Our syringe-worked toy arm has a rack for its control syringes: a board below and a lid 22 mm above it, both 2.5 mm thick. Please design the upright that joins them near each end of the rack.

Measure from the lid's front edge; the lid is 34 mm deep. At 19 mm, board and lid each have a 2.7 mm hole for a 2.5 x 8 tapping screw, driven from outside. On either side of it, 4.4 mm away, is a slot 3.45 mm long and 2.75 mm wide. A 2.5 mm cross wall passes at 7 mm. It is lowered in from above, and is itself slotted from below to half its height.

A 50 N push on a syringe puts about 25 N on the lid, from back to front, shared by three uprights. The lid must come off again with a screwdriver. We need 10,000 a year.

The hard part is to screw into the edge of a thin plate. A 2.5 mm screw would burst a hole drilled in the edge of 2.5 mm plywood. So the laser cuts a slit right through the sheet, 1.8 mm wide and 6 mm deep, in the top and bottom edges. The screw cuts 0.35 mm into each wall of the slit, over the 5.5 mm that is left of its length beyond board or lid.

Two tabs flank each slit. They are 3.2 mm wide, for 0.25 mm of play in their slots, and 2.5 mm long, so they end flush. They place the lid and back up the screws against the push along it. The friction of the closed joint takes that push first. Should it slip, a centred screw meets its hole after 0.1 mm, and the tabs meet their slots after 0.125 mm. Even all 25 N on one screw is only 4 N/mm² on the 2.5 mm plywood, which bears that easily. Their corners are chamfered by 0.4 mm to find the slots.

The body is 34 x 22 mm, as deep as the lid. For the wall there is a slot from the top edge, 11 mm deep and 2.75 mm wide, with a flared mouth.

The model, in build123d:

```python
"""Rack end. Board and lid are each drawn against it by a screw that bites a slit between two tabs."""

from build123d import *

PLY = 2.5  # laser-grade basswood plywood; it varies by 0.2, and the slots are cut to each batch as measured
FIT = 0.25  # play of a tab that screws hold in its slot
SLOT = PLY + FIT
LEAD_IN = 0.4  # on the corners of tabs and the mouths of halving slots
PILOT = 1.8
BOARD_REAR = 192
RACK_L, RACK_H = 34, 22
RACK_X = BOARD_REAR - RACK_L
RACK_WALL_X = 165
RACK_TAB_X = 177
RACK_TAB, RACK_SLIT_L = 12, 6
RACK_BRIDGE = 5.6  # between the two tabs; the bridge of lid and board under a screw's head is narrower by FIT
END_TAB, END_TAB_PITCH = (RACK_TAB - RACK_BRIDGE) / 2, (RACK_TAB + RACK_BRIDGE) / 2
LEFT = (Align.MIN, Align.CENTER)


def tongue(length, width):
    """A bar along x or y whose two ends are tabs, with a lead-in on each corner."""
    with BuildSketch(mode=Mode.PRIVATE) as bar:
        Rectangle(length, width)
        chamfer(bar.vertices(), LEAD_IN)
    return bar.sketch


def halving(depth, width=SLOT):
    """A slot for a crossing plate, from an edge at the origin along +x, with a flared mouth."""
    half = [(-LEAD_IN, width / 2 + LEAD_IN), (0, width / 2 + LEAD_IN), (LEAD_IN, width / 2), (depth, width / 2)]
    with BuildSketch(mode=Mode.PRIVATE) as slot:
        Polygon(*[(x, -y) for x, y in half], *half[::-1], align=None)
    return slot.sketch


def rib_plan():
    """A cross plate of the rack, halved for the wall."""
    with BuildSketch(mode=Mode.PRIVATE) as plan:
        Rectangle(RACK_L, RACK_H, align=LEFT)
        with Locations((RACK_WALL_X - RACK_X, RACK_H / 2)):
            add(halving(RACK_H / 2), rotation=-90, mode=Mode.SUBTRACT)
    return plan.sketch


with BuildPart() as end:
    with BuildSketch():
        add(rib_plan())
        with Locations((RACK_TAB_X - RACK_X, 0)):
            with GridLocations(END_TAB_PITCH, 0, 2, 1):
                add(tongue(END_TAB, RACK_H + 2 * PLY))
            with GridLocations(0, RACK_H, 1, 2):
                Rectangle(PILOT, 2 * RACK_SLIT_L, mode=Mode.SUBTRACT)
    extrude(amount=PLY)

result = end.part
```
